This panel closes the rear half of the right side of a firefighting robot's hood, against radiant heat and spray. Positions run forward from the hood's rear end and up the cheek from the hull wall's crease, in mm. The hood's top strip is welded along the line 0/2, 0/19, 49/19, 183/222, 434/198, and the front panel is butt-welded on at 434 with a 1 mm root gap centred there. The lower edge ends 2 above the crease and lies on the wall's flange, held by M6 screws at 80/22 and 382/22. It carries an M20 lamp at 324/107, an M22 stop button at 180/110, an M12 sprinkler at 211/198 and an M5 cable saddle at 415/174. The yearly need is 100.

All the joints lie in one plane, so a flat sheet does it, with no bends. I take 2 mm S235: it welds to the top strip, stands the heat, and is stiff enough once welded along three sides.

Laser cutting makes the outline and all six holes in one go. The fittings get half a millimetre of clearance: 20.5 mm for the lamp, 22.5 for the stop button, 12.5 for the sprinkler and 5.5 for the saddle. The two hood screws get 7 mm, the coarse size for M6, because they join two weldments whose holes won't line up exactly.

The front edge stops at 433.5 mm, half a millimetre short of the seam's middle, which leaves this panel's share of the root gap. Free edges are broken, since hands lift the hood there.

The model, in FreeCAD:

```python
"""Hood cheek right. x = 0 is the hood's rear end and x points to the rear, so places forward of it are negative; y runs up from the crease, and z = 0 is the outer face."""

import math
import FreeCAD as App
import Part
from FreeCAD import Vector

LUG_H = 8
CARCASS_T = 12
TRACK_T = LUG_H + CARCASS_T
SPROCKET, SPROCKET_R = Vector(490, 130, 0), 90
IDLER, IDLER_R = Vector(-495, 315, 0), 82
HOOD_T = 2
HOOD_LEAN = 18
ROOF_FRONT, ROOF_REAR = Vector(-169, 525, 0), Vector(367, 478, 0)
HOOD_TOE_U, LEDGE_U, HOOD_EDGE_H, LEDGE_H = -858, -49, 112, 128
HOOD_SCREWS = ((-685, 22), (-382, 22), (-80, 22))
SEAM_U, SEAM_W, SEAM_LAND, SEAM_LANDS = -434, 1, 8, (8, 100, 188)  # each cheek is butt-welded from two panels; three lands set the root gap
SADDLE_SCREWS = ((-645, 146), (-415, 174))
SPRINKLERS = ((-608, 45), (-211, 198))
LAMP_AT = (-324, 107)
STOP_AT = (-180, 110)  # on the right cheek
CLEAR = {3: 3.4, 4: 4.5, 5: 5.5, 6: 6.6, 8: 9, 10: 10.5, 12: 12.5, 16: 16.5, 20: 20.5, 22: 22.5}
HOOD_HOLE = 7


def polar(r, angle):
    return Vector(r * math.cos(math.radians(angle)), r * math.sin(math.radians(angle)), 0)


def heading(v):
    return math.degrees(math.atan2(v.y, v.x))


def tangent(a, ra, b, rb):
    """The outward direction of a belt's straight run from wheel a to wheel b, anticlockwise."""
    return heading(b - a) - math.degrees(math.acos((ra - rb) / (b - a).Length))


def on_run(u, h):
    """(x, z) of a place u along the track's upper run and h across it, from the sprocket's axis."""
    return SPROCKET + polar(u, RUN_NORMAL - 90) + polar(h, RUN_NORMAL)


def run_place(p):
    return (p - SPROCKET).dot(polar(1, RUN_NORMAL - 90)), (p - SPROCKET).dot(polar(1, RUN_NORMAL))


RUN_NORMAL = tangent(SPROCKET, SPROCKET_R, IDLER, IDLER_R)
CREASE_H = SPROCKET_R + TRACK_T
HOOD_LINE = [on_run(0, HOOD_EDGE_H), on_run(0, LEDGE_H), on_run(LEDGE_U, LEDGE_H), ROOF_REAR, ROOF_FRONT, on_run(HOOD_TOE_U, HOOD_EDGE_H)]


def cheek(end, *fittings):
    """The front (end = -1) or rear panel of a cheek; fittings: (place, size) of what only this side has."""
    points = [Vector(u, (h - CREASE_H) / math.cos(math.radians(HOOD_LEAN)), 0) for u, h in map(run_place, HOOD_LINE)]
    side = Part.Face(Part.makePolygon(points + points[:1])).extrude(Vector(0, 0, HOOD_T))

    holes = []
    for *places, size in ((*SADDLE_SCREWS, 5), (*SPRINKLERS, 12), (LAMP_AT, 20), *fittings):
        for x, y in places:
            holes.append(Part.makeCylinder(CLEAR[size] / 2, HOOD_T, Vector(x, y, 0)))
    for x, y in HOOD_SCREWS:
        holes.append(Part.makeCylinder(HOOD_HOLE / 2, HOOD_T, Vector(x, y, 0)))
    side = side.cut(holes)

    seam = SEAM_U + end * SEAM_W / 2
    other_panel = Part.makeBox(1000, 1000, HOOD_T + 2, Vector(seam - 1000 if end > 0 else seam, -500, -1))
    side = side.cut(other_panel)
    if end < 0:
        lands = [Part.makeBox(SEAM_W, SEAM_LAND, HOOD_T, Vector(SEAM_U - SEAM_W / 2, v - SEAM_LAND / 2, 0)) for v in SEAM_LANDS]
        side = side.fuse(lands).removeSplitter()
    return side


result = cheek(1, (STOP_AT, 22))
Part.show(result)
```
